The computer module in our teaching drone gives off up to 5 W in a low space between two plates. It needs cooling without a fan.

Datum: the middle of the module's top face. The module is 55 (x) by 40 (y) mm, with M2.5 holes at (±24, ±16.5), and button heads 4.7 mm across will sit on your part. The processor, 15 x 15 mm, is at the datum and 2.2 mm high; a soft pad 1 mm thick goes on it and wants squeezing to 0.7 mm. Other chips reach 1.6 mm high and lie within x = ±20.

A radio plug at (23.5, 8), 3 mm across, must stay reachable, and the antenna at the module's edge should not be covered. The plate above is 14.3 mm up, and the battery strap, 1.2 mm thick, crosses under it from y = 7 to y = 27. We build 300 a year.

Fins, base and feet all run straight along y, so one extruded profile in 6063-T6 gives the whole section. Lengths of 40 mm are sawn off, notched, drilled and anodised. A year needs only some 12 m of it, so the die is the main cost.

Two side rails, 6.5 mm wide, stand on the module and set the height. The base's underside lies 2.9 mm up, which is the processor's 2.2 mm plus 0.7 mm for the squeezed pad, and it clears the other chips. The base is 1.5 mm thick. Nine fins, 1.2 mm thick and 4.5 mm high, end 19.8 mm from the middle, so the screw heads fit beside them. The top is at 8.9 mm, with 5.4 mm of air above, or 4.2 mm under the battery strap.

A notch 24 mm wide reaches in to x = 16.8 and bares the plug and the antenna. It is cut on both sides, so the sink can go on either way round. The temperature at 5 W is to be measured.

CAD program (CadQuery, mm):

```python
"""Heat sink."""

import cadquery as cq

M25_HOLE = 2.7
MODULE_W = 55
MODULE_L = 40
PROCESSOR_H = 2.2
MODULE_HOLES = [(x, y) for x in (-24, 24) for y in (-16.5, 16.5)]
THERMAL_GAP = 0.7
SINK_BASE = 1.5
SINK_RAIL = 6.5
FINS = 9
FIN_T = 1.2
FIN_H = 4.5
FIN_PITCH = 4.8
SINK_FLANGE = PROCESSOR_H + THERMAL_GAP + SINK_BASE
SINK_NOTCH_X, SINK_NOTCH_W, SINK_NOTCH_R = 16.8, 24, 3

channel = cq.Workplane("XY").box(
    MODULE_W - 2 * SINK_RAIL, MODULE_L, SINK_FLANGE - SINK_BASE, centered=(True, True, False)
)
fins = (
    cq.Workplane("XY", origin=(0, 0, SINK_FLANGE))
    .rarray(FIN_PITCH, 1, FINS, 1)
    .rect(FIN_T, MODULE_L)
    .extrude(FIN_H)
)
# a notch bares the module's antenna and its socket, whichever way round the sink goes on
notches = (
    cq.Workplane("XY")
    .rarray(MODULE_W, 1, 2, 1)
    .rect(MODULE_W - 2 * SINK_NOTCH_X, SINK_NOTCH_W)
    .extrude(SINK_FLANGE + FIN_H)
    .edges("|Z")
    .fillet(SINK_NOTCH_R)
)

sink = (
    cq.Workplane("XY")
    .box(MODULE_W, MODULE_L, SINK_FLANGE, centered=(True, True, False))
    .cut(channel)
    .union(fins)
    .cut(notches)
    .faces("<Z")
    .workplane(origin=(0, 0, 0))
    .pushPoints(MODULE_HOLES)
    .hole(M25_HOLE)
)

result = sink
```
